- Job: the face that presses minced meat flat inside the mould of a burger press.
- Mould: 100.4 mm bore. Meat should not pass the edge, but air must.
- Rod: 10 mm across, on the mould's axis, with an 8.9 mm spigot that enters this part from above. The rod's shoulder bears on the back. The spigot's length will follow this part's thickness.
- Sideways error: the guide allows 0.43 mm at the bottom of the stroke, and assembly up to 0.2 mm more, besides any play on the spigot. The edge must not rub.
- Load: 200 N from the rod, spread evenly by the meat, without lasting bend.
- Mass: at most 110 g, as a light spring lifts it.
- Meat, salt, dishwasher; the face must have no slots.
- Number: 50,000 a year.

The sideways errors add up to 0.63 mm, and a 9 mm hole on the 8.9 mm spigot adds 0.05 mm. At 99 mm across, the disc has 0.7 mm all round, which just covers them and lets air out.

Thickness is a choice between bending and mass. The welded rod holds the disc flat at the rod's edge, so the disc bends as a plate fixed at 5 mm radius and free at 49.5 mm. For that ratio the moment at the rod's edge is 0.96 × pressure × radius² = 0.96 × 200/π = 61 N·mm/mm. In 1.5 mm sheet that gives 163 MPa, below the 205 MPa yield of 304 stainless. At 1 mm it would be about 370 MPa. At 2 mm the disc would weigh about 120 g, over the limit; at 1.5 mm it weighs about 90 g.

It stays a plain flat plate, with no ribs to trap meat. A compound die cuts hole and rim in one stroke, so they are concentric. The spigot is welded through the hole and dressed flush. A hard lump far off centre could still bend it.

CAD program (FreeCAD, mm):

```python
"""Disc."""

import FreeCAD as App
import Part
from FreeCAD import Vector

DISC_D = 99
DISC_T = 1.5
DISC_HOLE = 9

disc = Part.makeCylinder(DISC_D / 2, DISC_T)
hole = Part.makeCylinder(DISC_HOLE / 2, DISC_T + 2, Vector(0, 0, -1))

result = disc.cut(hole)
Part.show(result)
```
